A rotary table turns on one crossed roller bearing. This part holds the bearing's outer ring down in its housing. Heights count up from that ring's top face.

- Bearing outer ring: face from 137 to 150 diameter. The inner ring, level with it, turns.
- Housing: bore 150.02, outside 175, top face at 2; twelve M5 threads on a 162 circle, 12.5 deep.
- The clamping force must reach the bearing, not the housing.
- A motor core surrounds the housing from 175 outward. Its top is at 2, but may stand up to 4.24. Insulation rises from 188.4 outward.
- A shaft neck of 126 turns inside; its head, 170 across, turns above 14.
- Tilt of 200 N m must never loosen the ring.
- For assembly, four M8 jack screws on a 135 circle stand on this part and carry the 18 kg rotor.
- 1,500 a year.

The jack screws and the bearing ask for different diameters, so the ring has a narrow nose under a wide flange. It is turned from C45 tube, drilled and blackened.

The nose, 149.9 outside and 141 inside, presses on the outer ring only. It is 2.5 high, which leaves 0.5 over the housing. Twelve M5 at 3 N m give about 36 kN, or 76 N per mm round the bearing; the tilt lifts with 200,000 / (π × 75²) = 11 N per mm.

The flange is 10 thick. It reaches in to 128, under the jack screws, and clears the neck by 1. Its top at 12.5 stays 1.5 below the shaft's head, so the screw heads are sunk by 5. Beyond 173 the underside is relieved by 2, to height 4.5, which clears the highest core. The outside of 184 stays 2.2 from the insulation.

The model, in build123d:

```python
"""Outer clamp ring."""

from math import cos, radians, sin
from build123d import *

SLIP = 0.1  # play of a slip or bonded fit
CLAMP_GAP = 0.5  # left under a clamp ring, so that it bears on the bearing alone
CLEARANCE = {2.5: 2.9, 3: 3.4, 4: 4.5, 5: 5.5, 8: 9}
COUNTERBORE = {3: 6, 4: 8, 5: 9.5, 8: 14}
BEARING_D = 150
BEARING_W = 16
BEARING_Z = 79
OUTER_SHOULDER_D = 141
BOSS_TOP = 97
OUTER_SCREWS = (12, 162, 15, 5)
OUTER_RING_D, OUTER_RING_T, OUTER_HEAD_SUNK = 184, 10, 5
OUTER_RING_BORE = 128  # it reaches in under the jack screws, so that they can stand on it
STACK_RELIEF_D, STACK_RELIEF = 173, 2  # it clears a stator stack that is 7 % too high
OUTER_NOSE = BOSS_TOP + CLAMP_GAP - BEARING_Z - BEARING_W
OUTER_RING_OUTSIDE = [
    ((BEARING_D - SLIP) / 2, 0, "C0.5"), ((BEARING_D - SLIP) / 2, OUTER_NOSE), (STACK_RELIEF_D / 2, OUTER_NOSE, "C0.3"), (STACK_RELIEF_D / 2, OUTER_NOSE + STACK_RELIEF),
    (OUTER_RING_D / 2, OUTER_NOSE + STACK_RELIEF, "C0.5"), (OUTER_RING_D / 2, OUTER_NOSE + OUTER_RING_T, "C0.5"),
]
OUTER_RING_INSIDE = [(OUTER_RING_BORE / 2, OUTER_NOSE + OUTER_RING_T, "C0.5"), (OUTER_RING_BORE / 2, OUTER_NOSE, "C0.3"), (OUTER_SHOULDER_D / 2, OUTER_NOSE), (OUTER_SHOULDER_D / 2, 0, "C0.3")]


def outline(corners, plane=Plane.XY):
    """A closed sketch through the corners, each with its chamfer or radius."""
    with BuildSketch(plane) as sketch:
        with BuildLine():
            Polyline(*[corner[:2] for corner in corners], close=True)
        make_face()
        for x, y, *edge in corners:
            if edge:
                vertex = sketch.vertices().sort_by_distance((x, y, 0))[0]
                (chamfer if edge[0][0] == "C" else fillet)(vertex, float(edge[0][1:]))
    return sketch.sketch


def half_section(corners):
    return outline(corners, Plane.XZ)


def polar(radius, angle):
    return radius * cos(radians(angle)), radius * sin(radians(angle))


def spots(circle):
    count, diameter, first, _ = circle
    return [polar(diameter / 2, first + 360 * k / count) for k in range(count)]


def on_circle(circle, z, down=False):
    """Places on a hole circle, on a face that looks up or down."""
    return [Location((x, y, z), (180 * down, 0, 0)) for x, y in spots(circle)]


with BuildPart() as clamp:
    revolve(half_section(OUTER_RING_OUTSIDE + OUTER_RING_INSIDE), Axis.Z)
    with Locations(*on_circle(OUTER_SCREWS, OUTER_NOSE + OUTER_RING_T)):
        CounterBoreHole(CLEARANCE[5] / 2, COUNTERBORE[5] / 2, OUTER_HEAD_SUNK)

result = clamp.part
```
